Please design the tube that leads a robot's tool cables through its last joint and turns the slip ring behind it. Measure everything rearward from the tool flange's outer face.

The tube is glued into the flange, in a 10.04 mm bore from 6 to 10 mm; a bush with an 8 mm bore ends at 6. From 61.5 to 95.5 mm the tube passes through a motor shaft with an 11 mm bore, which spins at up to 9600 rpm and must never touch it. The slip ring's face is at 104 mm. Its rotor has a 7.9 mm spigot starting at 96, and a driving dog 2.9 mm wide and 10 mm across, from 100 to 103.5.

A 3.6 mm cable, a 2 mm air hose and three thin wires run inside. Allow 0.1 N m for the slip ring's drag. The joint is closed and warm. We need 25 a year.

The tube has to fill the flange's bore, clear the spinning shaft and slide over the slip ring's spigot. An outside diameter of 10 mm and a bore of 8 do all three. The shaft keeps 0.5 mm of air all round, while at these sizes play at the two ends lets the tube shift by less than 0.1 mm. The bore continues the bush's 8 mm, so the leads meet no step.

These are the sizes of drawn 10 x 1 tube, so the part is sawn from 6061-T6. Such tube can be off by nearly 0.1 mm in diameter and as much in its wall, but the flange leaves it only 0.04 mm and the spigot 0.1 mm. Where it is tight, the front 4 mm is skimmed to 10 mm and the rear 8 mm reamed to 8. Where it is loose, it shifts by 0.2 mm at most, and still clears the shaft. The glue must be a slow one that sets with the slip ring in place, its spigot centring the rear end: in the flange's 4 mm alone, even a tube of exact size could lean by nearly 1 mm at the rear. It is 97.5 mm long, from the bush to 0.5 mm short of the slip ring's face.

A slot 3 mm wide and 4 mm deep, milled across the rear end, takes the dog with 0.1 mm of play. The drag puts 0.1 / (2 × 0.0045) = 11 N on each wall, or about 3 MPa over 3.5 mm². That is little for this aluminium, and a plastic tube would hold its clearance less surely when warm.

The part in CadQuery (millimetres):

```python
"""J6 cable tube. z = 0 is its front end, 6 mm behind the tool flange's outer face; z runs rearward."""

import cadquery as cq

FLANGE_REACH = 100
J6_SEAT = 71
CUP_END = 49
BRAKE_LONG = 14
ENCODER_CARRIER = 12
J6_TUBE, J6_TUBE_BORE, DOG, DOG_DEEP = 10, 8, 3, 4
BRAKE_END = CUP_END + BRAKE_LONG
J6_TUBE_LONG = BRAKE_END + ENCODER_CARRIER - 0.5 + FLANGE_REACH - J6_SEAT - 6

tube = (
    cq.Workplane("XY")
    .circle(J6_TUBE / 2)
    .circle(J6_TUBE_BORE / 2)
    .extrude(J6_TUBE_LONG)
    .faces(">Z")
    .workplane(origin=(0, 0, J6_TUBE_LONG))
    .rect(2 * J6_TUBE, DOG)
    .cutBlind(-DOG_DEEP)
)

result = tube
```
